Please design the lower hull half of a toy quadcopter, 200,000 a year. Datum in mm: centreline x 0, ground z 0, nose toward -y. It rests on the ground near y 30.

The upper half meets it at z 39.2 in front, 27.5 at the waist and 18.9 at the tail, with 1.7 screws at (±21.7,-37) and (±17.6,52.5). Arms 11 wide, with 7.0 bores, pivot at (±21.8,-17,32.5), from 25° ahead of square to straight back, and at (±22,42,11.7), from 30° behind square to straight forward. Behind each root, 6.1 inboard of its axis, an 18x5.8x0.3 leaf spring pushes with 24 N.

A 27-wide battery, underside z 15, slides from y 62.5 to -6.9; its barb catches at y 38. The 29-wide main board lies at z 25.5, screwed at (±11.5,-9); the Wi-Fi board at (0,-24,12). The camera bracket screws on at (±7.5,-39.8,31.3), the nose at (±7,-47.5,38.2). The camera's ribbon enters at y -36.6.

One piece has to locate nearly everything, so I mould it in ABS with a 0.95 mm skin and let ribs and posts rise from the floor, where the core can form them.

The arms turn on hollow 6.8 mm posts, which leaves 0.2 mm of play in their bores. Each post stands on a wider thrust pad. The hull is cut away where the arms swing, and the two ends of each window are the arm's stops. Corner posts behind each root back the leaf's ends against its 24 N.

Side walls 27.1 mm apart guide the battery and carry the main board, which closes the tunnel from above. The front corner posts flank the board, so I keep their backs to 0.9 mm. They stand 29.42 mm apart at the board's level, which leaves the 29 mm board 0.21 mm a side. Backs of 1.1 mm would leave it 0.01 mm a side, and one cut 0.1 mm too wide would jam. Low rails hold the pack at its height, and two end stops halt it. The floor opens at the tail for a thumb, with a ramped sill that the barb rides over.

Two hollow feet near y 30 reach the ground. Slots in the belly let air through. The front wall's two inlets, one of which passes the ribbon, need a slide in the mould.

CAD program (CadQuery, mm):

```python
"""Lower shell."""

import math
import cadquery as cq

WALL = 0.95
DRAFT = 1.0
PLAY = 0.2  # running clearance of moulded pieces
SEAM = 0.1  # shadow line between two covers
LARGE_PILOT = 1.35
LARGE_CLEAR = 1.9
TAIL_Y, BELLY_Z = 62.5, 9.4
FRONT_SEAM, WAIST_SEAM, REAR_SEAM = 39.2, 27.5, 18.9
WAIST_STEP_Y, HIP_STEP_Y, VENT_Y = -1.2, 25, 17
NOSE_SEAM = [(14, -54.4), (26, -47.5), (60, -47.5)]
NOSE_Y = NOSE_SEAM[-1][1]
SHOULDER_END = [(40, -70), (40, -20.5), (12, 5.5)]
HIP_LEVELS = [(18, [(16, 26.9), (27.6, 35.9, 1.5), (27.7, 49.3, 1.5), (15.2, 62.6, 1.5)]), (23.2, [(16, 27.1), (27.45, 36, 1.5), (27.55, 49.2, 1.5), (15.1, 62.45, 1.5)]),
              (24.8, [(15.6, 28.3), (26.1, 36.6, 1.5), (26.2, 48.6, 1.5), (14.4, 62.35, 1.5)]), (27, [(12, 33), (16, 38, 1.5), (16, 47, 1.5), (11, 61.5, 1.5)])]
BELLY_LEVELS = [(BELLY_Z, [(14.4, -36.2, 2), (15.3, -18), (15.7, 0), (15.7, 25), (15.7, 36)]), (11.5, [(15.8, -36.9, 2), (16.7, -18), (17.3, 0), (17.3, 25), (17.3, 36)]),
                (18.5, [(16.2, -37.1, 2), (17.1, -18), (20.2, 0), (19.3, 25), (18.8, 36)]), (41, [(16.7, -37.5, 2), (17.6, -18), (20.6, 0), (19.7, 25), (19.2, 36)])]
JAW_ROWS = [(-50, 26.5, 33.7, 4), (-40, 26.9, 31.9, 2.6), (-30, 27.3, 31, 1.5), (2, 27.7, 31, 1.5)]  # y, half width, underside, corner radius
NOSE_SCREW_X, NOSE_SCREW_Z = 7, 38.2
FOOT_X, FOOT_Y = 12, 29
BODY_SCREWS = [(21.7, -37, FRONT_SEAM), (17.6, 52.5, REAR_SEAM)]  # x, y, seam height
SCREW_FLOOR, SPIGOT = 1.5, 0.6
BELLY_VENT, BELLY_VENT_PITCH, BELLY_VENT_Y = 2.2, 3.3, -32.5
ARM_L, CRANK, CRANK_ANGLE = 70, 5.5, 33
ARM_W = 11
ROOT_R = 5
ROOT_Z = 3.5
ROOT_TOP = 10
POST_D = 6.8
POST_H = 2.6
PAD_D = 9.2
FRONT_PIVOT, REAR_PIVOT = (21.8, -17, 29), (22, 42, 8.2)
FRONT_OPEN, FRONT_FOLDED, REAR_OPEN, REAR_FOLDED = -25, 90, 30, -90
LEAF_L, LEAF_W, LEAF_T, LEAF_SPAN, LEAF_BEND, LEAF_ANGLE, LEAF_LEG = 18, 5.8, 0.3, 16, 1.2, 45, 0.4
LEAF_Z, LEAF_PRELOAD, LEAF_WAYS = ROOT_TOP - 0.1 - LEAF_W, 0.3, (180, 180 + REAR_OPEN + FRONT_OPEN)
LEAF_RISE = (2 * LEAF_BEND + LEAF_T) * (1 - math.cos(math.radians(LEAF_ANGLE))) + LEAF_LEG * math.sin(math.radians(LEAF_ANGLE))
LEAF_BACK = ROOT_R - LEAF_PRELOAD + LEAF_RISE + LEAF_T
CAMERA_Z = 16
BRACKET_Z = 31.3
BRACKET_SCREW = (7.5, -39.8)
RIBBON_Y = -36.6
PACK_HALF = 13.5
PACK_Z = (15, 25.3)
TAB_HALF = 8
PACK_Y = -6.9
LATCH_Y = 34
LATCH_HALF = 4
BARB_Y = 38
TUNNEL_X = 13.55
TUNNEL_Y = (26, 30, 50)
GUIDE_L = 10
RAIL_X = 9.6
PACK_END_PLAY = 0.35
BOARD_Z = PACK_Z[1] + PLAY
BOARD_SCREW = (11.5, -9)
WIFI_AT = (0, -24, 12)
FLAT = cq.Plane.named("XY")
ALONG_X = cq.Plane.named("YZ")  # sketches in (y, z), heights along x
ALONG_Y = cq.Plane.named("XZ")  # sketches in (x, z), heights along -y


def tan(degrees):
    return math.tan(math.radians(degrees))


def polar(r, degrees, centre=(0, 0)):
    return centre[0] + r * math.cos(math.radians(degrees)), centre[1] + r * math.sin(math.radians(degrees))


def both(half):
    """The whole outline from its +x half, counter-clockwise."""
    return [*half, *((-p[0], *p[1:]) for p in reversed(half))]


def oblong(x0, x1, y0, y1, r=0):
    return [(x0, y0, r), (x1, y0, r), (x1, y1, r), (x0, y1, r)]


def inset(points, by):
    """A counter-clockwise outline moved inward, with concentric corners."""
    moved = []
    for a, b, c in zip([points[-1], *points], points, [*points[1:], points[0]]):
        u = (cq.Vector(*b[:2]) - cq.Vector(*a[:2])).normalized()
        v = (cq.Vector(*c[:2]) - cq.Vector(*b[:2])).normalized()
        shift = cq.Vector(-u.y - v.y, u.x + v.x) * (by / (1 + u.dot(v)))
        r = max(b[2] - math.copysign(1, u.cross(v).z) * by, 0.2) if len(b) > 2 and b[2] else 0
        moved.append((b[0] + shift.x, b[1] + shift.y, r))
    return moved


def outline(points, height=0, on=FLAT):
    """A closed wire through (u, v) or (u, v, corner radius)."""
    corners = []
    for a, b, c in zip([points[-1], *points], points, [*points[1:], points[0]]):
        here = cq.Vector(b[0], b[1], height)
        u = (cq.Vector(a[0], a[1], height) - here).normalized()
        v = (cq.Vector(c[0], c[1], height) - here).normalized()
        r, half = b[2] if len(b) > 2 else 0, u.getAngle(v) / 2
        corners.append([here + u * (r / math.tan(half)), here + (u + v).normalized() * (r / math.sin(half) - r), here + v * (r / math.tan(half))] if r else [here])
    corners = [[on.toWorldCoords(p) for p in corner] for corner in corners]
    edges = []
    for corner, following in zip(corners, [*corners[1:], corners[0]]):
        if len(corner) > 1:
            edges.append(cq.Edge.makeThreePointArc(*corner))
        if (following[0] - corner[-1]).Length > 1e-6:
            edges.append(cq.Edge.makeLine(corner[-1], following[0]))
    return cq.Wire.assembleEdges(edges)


def stack(levels, on=FLAT, ruled=True):
    """A loft through (height, outline) levels."""
    return cq.Solid.makeLoft([outline(points, height, on) for height, points in levels], ruled)


def prism(points, start, end, draft=0, on=FLAT):
    """An outline extruded from start to end, narrowing by the draft."""
    if draft:
        return stack([(start, points), (end, inset(points, abs(end - start) * tan(draft)))], on)
    return cq.Solid.extrudeLinear(outline(points, start, on), [], on.zDir * (end - start))


def block(x0, x1, y0, y1, z0, z1, draft=0):
    return prism(oblong(min(x0, x1), max(x0, x1), min(y0, y1), max(y0, y1)), z0, z1, draft)


def peg(x, y, d, start, end, draft=0):
    """A round boss or hole of diameter d at start, narrowing by the draft."""
    base, way = cq.Vector(x, y, start), cq.Vector(0, 0, math.copysign(1, end - start))
    length = abs(end - start)
    if draft:
        return cq.Solid.makeCone(d / 2, d / 2 - length * tan(draft), length, base, way)
    return cq.Solid.makeCylinder(d / 2, length, base, way)


def turned(profile, x=0, y=0):
    """A profile of (radius, height) revolved about a vertical axis."""
    return cq.Workplane("XZ", origin=(x, y, 0)).polyline(profile).close().revolve(360, (0, 0, 0), (0, 1, 0)).val()


def pilot(x, y, d, mouth, end, lead=0.3):
    """A cored hole with a lead-in chamfer at its mouth."""
    way, r = math.copysign(1, end - mouth), d / 2
    return turned([(0, mouth), (r + lead, mouth), (r, mouth + way * lead), (r - abs(end - mouth) * tan(0.5) * (abs(end - mouth) > 4), end), (0, end)], x, y)


def pair(shape):
    """A feature and its mirror image on the other side."""
    return cq.Workplane().newObject([shape, shape.mirror("YZ")])


def under_seam():
    """All that lies below the rim of the lower shell."""
    step = [(HIP_STEP_Y, REAR_SEAM), (VENT_Y, WAIST_SEAM)]
    return prism([(-90, -30), (90, -30), (90, REAR_SEAM), *step, (WAIST_STEP_Y + 1.2, WAIST_SEAM), (WAIST_STEP_Y, FRONT_SEAM), (-90, FRONT_SEAM)], -60, 60, on=ALONG_X)


def pack_mouth():
    """The opening in the tail that the battery's end fills."""
    return prism(inset(pack_face(), -PLAY), -TAIL_Y + 4, -TAIL_Y - 3, on=ALONG_Y)


def pack_face():
    return both([(TAB_HALF - 0.2, BELLY_Z), (TAB_HALF, PACK_Z[0]), (PACK_HALF + 0.5, PACK_Z[0], 0.6), (PACK_HALF + 0.7, REAR_SEAM), (PACK_HALF, PACK_Z[1], 1.5)])


def at_hinge(shape, pivot, angle):
    """A feature drawn along x from a hinge's axis, turned to its direction in the hull."""
    return shape.moved(cq.Location(pivot, (0, 0, 1), angle))


def lower_form(w):
    """Belly, jaws and hips, w inside the skin."""
    hip = both(HIP_LEVELS[0][1])
    belly = stack([(z + w * (1, 0.4, 0.2, 1)[k], inset(both(plan), w * (0.6, 1.05, 1.05, 1)[k])) for k, (z, plan) in enumerate(BELLY_LEVELS)])
    hips = stack([(BELLY_Z + w, inset(hip, 0.7 + w * 0.9)), (BELLY_Z + 0.9 + w * 0.5, inset(hip, 0.17 + w)), (REAR_SEAM + 0.5 + w, inset(hip, w))])
    jaws = stack([(-y + (w if k == 0 else 0), both([(half - 0.2 - w, z + w * 1.1, r - w * 0.9), (half - w, 41.5 + w)])) for k, (y, half, z, r) in enumerate(JAW_ROWS)], ALONG_Y)
    return (
        cq.Workplane(obj=belly)
        .union(hips)
        .union(jaws.intersect(prism(inset(both(SHOULDER_END), w + 0.3), 44, 28, DRAFT)))
        .union(prism(oblong(-13.5 + w, 13.5 - w, NOSE_Y + 0.4 + w, -36), 36, BRACKET_Z + w, DRAFT))
    )


def arm_place(pivot, angle, hand):
    """Where a left arm lies when it points along angle; hand is the side of its crank."""
    return cq.Location(pivot, (0, 0, 1), angle) * cq.Location((ARM_L, -hand * CRANK, 0))


def arm_window(pivot, opened, folded, hand):
    """The gap in the hull that an arm swings in. Its two ends are the arm's stops."""
    plan = arm_plan()
    swung = lambda angle, points: [(*(arm_place(pivot, angle, hand) * cq.Location((x, hand * y, 0))).toTuple()[0][:2], *r) for x, y, *r in points]
    outer = swung(opened, [plan[0][:2], plan[1][:2], (-45, -ARM_W / 2)])
    inner = swung(folded, [(-45, ARM_W / 2), plan[-2], polar(4, 180 - CRANK_ANGLE, plan[-2]), (-ARM_L, CRANK)])
    return prism(inset([*outer, (pivot[0] + 30, pivot[1]), *inner][::hand], 0.03), pivot[2] + ROOT_Z - 0.3, pivot[2] + ROOT_TOP + 1, -0.5)


def air_inlets(start, end):
    """Two windows in the belly's front wall, behind the camera. They cool the Wi-Fi module, and one passes the ribbon."""
    return pair(prism(oblong(0.9, 9, CAMERA_Z - 2.5, CAMERA_Z + 9.5, 1.2), -start, -end, on=ALONG_Y))


def leaf_seat(base):
    """Two corner posts with ledges, for the ends of a detent leaf that lies across x."""
    back, half, end = LEAF_BACK, LEAF_SPAN / 2, LEAF_L / 2 + 0.1
    plan = [(back + 0.9, half), (back + 0.9, end + 1.1), (3.2, end + 1.1), (3.2, end), (back - 1, end), (back - 1, half)]  # backs of 0.9 let the main board pass between the front posts
    post = prism(plan, ROOT_TOP - PLAY, base, -0.5)
    return [post, post.mirror("XZ")]


def leaf_room():
    """The room for the leaf between those posts, with a lead-in."""
    room = lambda grow: oblong(LEAF_BACK - 1.3, LEAF_BACK + grow, -LEAF_L / 2 - 0.1 - grow, LEAF_L / 2 + 0.1 + grow)
    return stack([(LEAF_Z, room(0)), (ROOT_TOP - 1, room(0.045)), (ROOT_TOP + 1, room(0.8))])


def foot(w):
    """One of the two skids under the belly."""
    return stack([(w, inset(oblong(FOOT_X - 1.6, FOOT_X + 1.6, FOOT_Y - 1.5, FOOT_Y + 4, 1.3), w)), (BELLY_Z + 0.4 + w, inset(oblong(FOOT_X - 2, FOOT_X + 2, FOOT_Y - 8, FOOT_Y + 4.6, 1.3), w))])


def arm_plan():
    """The beam with its cranked root and its flare into the pod, counter-clockwise from the root's outer corner."""
    half, pivot, slant = ARM_W / 2, (-ARM_L, CRANK), math.radians(CRANK_ANGLE)
    end = polar(ROOT_R, 180 - CRANK_ANGLE, pivot)
    bend = lambda side: -ARM_L + (side * ROOT_R - (side * half - CRANK) * math.cos(slant)) / math.sin(slant)
    return [(*polar(ROOT_R, 270 - CRANK_ANGLE, end), ROOT_R - 0.1), (bend(-1), -half, 8), (-9.5, -half, 8), (-4, -half - 1.6), (-4, half + 1.6), (-9.5, half, 8), (bend(1), half, 4), (*polar(ROOT_R, 90 - CRANK_ANGLE, end), ROOT_R - 0.1)]


floor, hinges = BELLY_Z + WALL / 2, list(zip((FRONT_PIVOT, REAR_PIVOT), LEAF_WAYS))

# battery tunnel: side walls that carry the board, rails under the pack, and two end stops. Walls, rails and board centre the pack's nose within 0.2 before it meets the main board's power contacts.
guide, rail = PACK_Y + GUIDE_L, PACK_Z[0] - 0.05
rail_end = prism([(guide, rail), (guide + 6, rail - 2), (guide + 6, 20), (guide, 20)], 0, 20, on=ALONG_X)
inside = (
    cq.Workplane()
    .union(pair(block(TUNNEL_X, TUNNEL_X + 1.3, *TUNNEL_Y[:2], floor, BOARD_Z, 0.5)))
    .union(pair(block(TUNNEL_X, TUNNEL_X + 1.2, TUNNEL_Y[1] - 2, TUNNEL_Y[2], floor, PACK_Z[0] + 2.2, 0.5)))
    .union(pair(prism([(TUNNEL_X, PACK_Y - 1), (TUNNEL_X + 1.3, PACK_Y - 1), (TUNNEL_X + 1.3, guide), (TUNNEL_X + 2.3, guide + 3), (TUNNEL_X + 1, guide + 3), (TUNNEL_X, guide)], floor, BOARD_Z, 0.5)))
    .union(pair(block(RAIL_X - 0.6, RAIL_X + 0.6, BARB_Y, TAIL_Y - 0.7, floor, rail, 0.5)))
    .union(pair(block(RAIL_X - 0.6, RAIL_X + 0.6, PACK_Y - 0.5, guide + 5, floor, rail, 0.5).cut(rail_end)))
    .union(pair(block(RAIL_X - 0.6, TUNNEL_X + 0.5, PACK_Y - 1.2, PACK_Y + 0.03, floor, PACK_Z[0] + 2, 0.5)))
    .union(pair(peg(*BOARD_SCREW, 3.4, BOARD_Z, floor, -0.5)))
    .union(pair(block(9.4, 10.4, WIFI_AT[1] - 7, WIFI_AT[1] + 7, floor, WIFI_AT[2])))
)
# bulkhead for the nose screws, and bosses for the camera bracket
bulkhead = block(-11, 11, NOSE_Y + SEAM, NOSE_Y + 1.4, 33.4, NOSE_SCREW_Z + 2, 0.5).cut(block(-3.5, 3.5, NOSE_Y - 1, NOSE_Y + 2, 36, 42, -DRAFT))
inside = inside.union(bulkhead).union(pair(peg(*BRACKET_SCREW, 3.6, BRACKET_Z + 4.7, BRACKET_Z + 0.5, -DRAFT)))
for (x, y, z), base in zip(BODY_SCREWS, (32, floor)):
    inside = inside.union(pair(peg(x, y, 5.5, z, base, -0.5)))
mid_wall = lower_form(WALL / 2).val()
for pivot, angle in hinges:
    for post in leaf_seat(BELLY_Z - pivot[2]):
        inside = inside.union(pair(at_hinge(post, pivot, angle).intersect(mid_wall)))
    inside = inside.cut(pair(at_hinge(leaf_room(), pivot, angle)))

shell = (
    lower_form(0)
    .union(pair(foot(0)))
    .cut(lower_form(WALL))
    .intersect(under_seam())
    .cut(block(-40, 40, -70, NOSE_Y + SEAM, 20, 50))
    .cut(pair(arm_window(FRONT_PIVOT, FRONT_OPEN, FRONT_FOLDED, 1)))
    .cut(pair(arm_window(REAR_PIVOT, REAR_OPEN, REAR_FOLDED, -1)))
    .union(inside)
    .cut(pair(foot(WALL)))
)
for (x, y, z), base in ((FRONT_PIVOT, 31.5), (REAR_PIVOT, floor)):  # hollow hinge posts on their thrust pads
    pad, top = z + ROOT_Z, z + ROOT_Z + POST_H
    post = turned([(0, base), (PAD_D / 2 + 0.05, base), (PAD_D / 2, pad), (POST_D / 2, pad), (POST_D / 2, top - 0.4), (POST_D / 2 - 0.4, top), (0, top)], x, y)
    shell = shell.union(pair(post)).cut(pair(peg(x, y, POST_D - 2.2, base - 1, top - WALL, DRAFT)))
for x, y, z in BODY_SCREWS:
    seat = z - SPIGOT - SCREW_FLOOR
    shell = (
        shell.cut(pair(peg(x, y, 3.5, seat, z - 11, -0.5)))
        .cut(pair(peg(x, y, LARGE_CLEAR, seat - 1, z)))
        .cut(pair(peg(x, y, 3.7, z - SPIGOT, z + 1, -3)))
    )
notch = [(NOSE_SCREW_X - 0.95, NOSE_SCREW_Z - 0.95, 0.9), (NOSE_SCREW_X + 0.95, NOSE_SCREW_Z - 0.95, 0.9), (NOSE_SCREW_X + 1.05, 42), (NOSE_SCREW_X - 1.05, 42)]
shell = (
    shell.cut(pair(peg(*BOARD_SCREW, 1.9, BELLY_Z - 0.1, BOARD_Z - 9, 0.5)))
    .cut(pair(pilot(*BOARD_SCREW, LARGE_PILOT, BOARD_Z, BOARD_Z - 8)))
    .cut(pair(pilot(*BRACKET_SCREW, LARGE_PILOT, BRACKET_Z, BRACKET_Z + 4.7)))
    .cut(pair(prism(notch, -NOSE_Y - 2, -NOSE_Y + 1, on=ALONG_Y)))
    .cut(pack_mouth())
)
# thumb opening with a ramp for the battery's latch, its catch, air inlets and belly vents
sill = BELLY_Z + WALL
thumb = [(BARB_Y + 4, 8), (TAIL_Y - 2, 8), (TAIL_Y - 2, 11), (BARB_Y + 2.8, 11), (BARB_Y + 2.8, sill + 0.1), (BARB_Y + 4, sill - 0.55)]
rows = [BELLY_VENT_Y + k * BELLY_VENT_PITCH for k in range(28)]
vents = cq.Workplane(origin=(0, 0, 9.5))
shell = (
    shell.cut(prism(thumb, -TAB_HALF - PLAY, TAB_HALF + PLAY, on=ALONG_X))
    .cut(block(-LATCH_HALF - 0.4, LATCH_HALF + 0.4, LATCH_Y, BARB_Y + PACK_END_PLAY, 8, 11))
    .cut(air_inlets(RIBBON_Y - 2, RIBBON_Y + 2))
    .cut(prism(oblong(-4.5, 4.5, NOSE_Y + 2.5, RIBBON_Y - 1.5, 1), BRACKET_Z - 1, BRACKET_Z + 2))
    .cut(vents.pushPoints([(0, y) for y in rows[:20] if abs(y - PACK_Y) > 1.5]).box(17.2, BELLY_VENT, 3))
    .cut(vents.pushPoints([(x, y) for y in rows[:6] + rows[13:16] + rows[21:] for x in (-12, 12)]).box(2.4, BELLY_VENT, 3))
)

result = shell
```
